At its left end, a machine's cross beam meets the column that carries it. Design the block between them. Datum: x outward from the beam's end face, y rearward from the column's front, z up from the column's top.

Column top, 30 x 120: M5 threads at (8, 14), (22, 50), (22, 75), (22, 100); 5 mm dowel, 6 proud, at (22, 10).

Beam end, 92 high, y 0 to 120: M5 threads at y 38.5 and 113.5, z 7.5 and 84.5; 5 mm dowels, 6 proud, at y 38.5, z 21 and 71.

The beam's front cover runs on across the block. Its inner face is at y = -8, clear inside from z 15 to 77, with 3.4 holes at x 24, z 24 and 68.

A stop buffer with an M4 stud acts on the inner face at y 5, z 46, with up to 840 N. Pressing lifts this end of the beam with 244 N, acting at y -116. 200 a year.

Both neighbours have to land on square faces with their dowels in true position, so the block is milled from solid 6061: 30 x 120 x 92, the column's plan and the beam's height.

The press force tries to tip it back over the last column screw: 244 x 216 / 86 is about 610 N on the first one, which an M5 carries easily. These screws go down counterbores to a 20 mm grip, so 30 mm screws do instead of ones as long as the block is high. The beam's screws enter from outside, sunk 5 mm. Dowel holes are 5.03, a slip fit.

A pad 56 high stands 8 mm forward and carries the front cover, with two M3 threads. The buffer gets an M4 thread 7.2 deep.

A pocket 15 deep, from y 52 to 104, opens toward beam and column. Its depth leaves 2.25 mm of wall beside the screw counterbores. It mirrors the cable way in the block at the beam's right end; no cable passes through this one, and nothing else needs the pocket. It should be left out: that saves milling away 65 cm3 and leaves the wall solid.

The model, in FreeCAD:

```python
"""Left end block. Datum as in the brief, but outward is -x here."""

import FreeCAD as App
import Part
from FreeCAD import Vector

RIGHT = Vector(1, 0, 0)
FRONT = Vector(0, -1, 0)
BOTH = (-1, 1)
PITCH = {3: 0.5, 4: 0.7, 5: 0.8, 6: 1, 8: 1.25}
CLEARANCE = {3: 3.4, 4: 4.5, 5: 5.5, 6: 6.6}
COUNTERBORE = {3: 6.2, 4: 8, 5: 9.5}
BRIDGE_DOWEL = (5, 12, 6)
SLIP_FIT = 0.03
DOWEL_ROOM = 1.5
FOOT_H = 25
BASE_W = 690
HALF = BASE_W / 2
COLUMN_W, COLUMN_D, COLUMN_H, COLUMN_Y = 30, 120, 351, 505
COLUMN_PORTS, COLUMN_PIN = [(8, 14), (22, 50), (22, 75), (22, 100)], (22, 10)  # from the inner face and from the front
BEAM_H = 92
BEAM_FRONT = 44  # from the back of the web to the lips
BEAM_BACK = BEAM_FRONT - COLUMN_D
X_COVER_D = 11
X_COVER_T = 3
END_POCKET = (52, 104, BEAM_H - 8, 15)  # front, back, top and depth of the pocket
RAIL_V = 25
RAILS = {12: dict(high=8, pitch=25, top=13, gap=3, wide=27, long=34.7, holes=(15, 20), deep=3.5),
         15: dict(high=10, pitch=40, top=16, gap=4, wide=32, long=42.1, holes=(20, 25), deep=4)}  # miniature profile rails
X_SEAT = 19
X_AT = -179
CARRIAGE_T = 8


def pos(x, y, z):
    return App.Placement(Vector(x, y, z), App.Rotation())


def seats(way, points):
    """Places on a joint face, z toward the screws' heads."""
    turn = App.Rotation(Vector(0, 0, 1), Vector(*way))
    return [App.Placement(Vector(*point), turn) for point in points]


def under(frames, places):
    return [frame * place for frame in frames for place in places]


def frame(origin, x, z):
    return App.Placement(Vector(*origin), App.Rotation(x, z.cross(x), z, "ZXY"))


BEAM_Z = FOOT_H + COLUMN_H + BEAM_H / 2
X_UNIT = frame((0, COLUMN_Y + BEAM_FRONT, BEAM_Z), RIGHT, FRONT)
X_CARRIAGE = pos(X_AT, 0, X_SEAT + RAILS[15]["top"])
COLUMNS = {s: pos(s * HALF, COLUMN_Y, FOOT_H) for s in BOTH}
END_BLOCKS = {s: COLUMNS[s] * pos(0, 0, COLUMN_H) for s in BOTH}
X_POSTS = {s: seats((-s, 0, 0), [(s * HALF, 0, X_CARRIAGE.Base.z + CARRIAGE_T / 2)]) for s in BOTH}
BEAM_PINS = {s: seats((s, 0, 0), [(s * HALF, v * RAIL_V, 5.5) for v in BOTH]) for s in BOTH}
BLOCK_PINS = {s: [pos(s * COLUMN_PIN[0], COLUMN_PIN[1], 0)] for s in BOTH}
BEAM_PORT_V = 38.5
BEAM_SCREWS = {s: seats((s, 0, 0), [(s * HALF, v * BEAM_PORT_V, w) for v in BOTH for w in (5.5, BEAM_BACK + 6.5)]) for s in BOTH}
X_COVER_BACK = BEAM_FRONT + X_COVER_D - X_COVER_T
X_COVER_SCREWS = {s: [pos(s * (HALF + COLUMN_W - 6), v * 22, X_COVER_BACK) for v in BOTH] for s in BOTH}
BLOCK_SCREWS = {s: [pos(s * x, y, 0) for x, y in COLUMN_PORTS] for s in BOTH}
BLOCK_GRIP = 20


def box(x0, x1, y0, y1, z0, z1):
    corner = Vector(min(x0, x1), min(y0, y1), min(z0, z1))
    return Part.makeBox(abs(x1 - x0), abs(y1 - y0), abs(z1 - z0), corner)


def rod(d, z0, z1, places):
    cylinder = Part.makeCylinder(d / 2, abs(z1 - z0), Vector(0, 0, min(z0, z1)))
    return [cylinder.transformed(place.toMatrix()) for place in places]


def bore(shape, d, z0, z1, places):
    for tool in rod(d, z0, z1, places):
        shape = shape.cut(tool)
    return shape


def tap(shape, places, m, depth):
    """Blind threads under a joint face, drilled on past the thread."""
    shape = bore(shape, m, 0, -depth, places)
    return bore(shape, round(m - PITCH[m], 1), 0, -depth - 1.6 * PITCH[m], places)


def clear(shape, places, m, thickness, grip):
    """Clearance holes above a joint face, counterbored down to grip."""
    shape = bore(shape, CLEARANCE[m], 0, thickness, places)
    return bore(shape, COUNTERBORE[m], grip, thickness, places)


def dowel_holes(shape, places, dowel):
    """Reamed holes above a joint face, which slip over the dowels."""
    d, long, inside = dowel
    return bore(shape, d + SLIP_FIT, 0, long - inside + DOWEL_ROOM, places)


s = -1

beam = END_BLOCKS[s].inverse() * X_UNIT
block = box(0, s * COLUMN_W, 0, COLUMN_D, 0, BEAM_H)
pad = box(0, s * COLUMN_W, X_COVER_T - X_COVER_D, 0, BEAM_H / 2 - 28, BEAM_H / 2 + 28)  # pad under the front cover
block = block.fuse(pad).removeSplitter()

# pocket, open toward column and beam; it mirrors the right block's cable way
pocket = box(0, s * END_POCKET[3], END_POCKET[0], END_POCKET[1], -10, END_POCKET[2])
pocket = pocket.makeFillet(7, [e for e in pocket.Edges if e.BoundBox.XLength > 1 and abs(e.Length - END_POCKET[3]) < 1e-6])
block = block.cut(pocket)

block = clear(block, BLOCK_SCREWS[s], 5, BEAM_H, BLOCK_GRIP)
block = clear(block, under([beam], BEAM_SCREWS[s]), 5, COLUMN_W, COLUMN_W - 5)
block = tap(block, under([beam], X_COVER_SCREWS[s]), 3, 7)
block = tap(block, under([beam], X_POSTS[s]), 4, 7.2)
block = dowel_holes(block, BLOCK_PINS[s] + under([beam], BEAM_PINS[s]), BRIDGE_DOWEL)

result = block.removeSplitter()
Part.show(result)
```
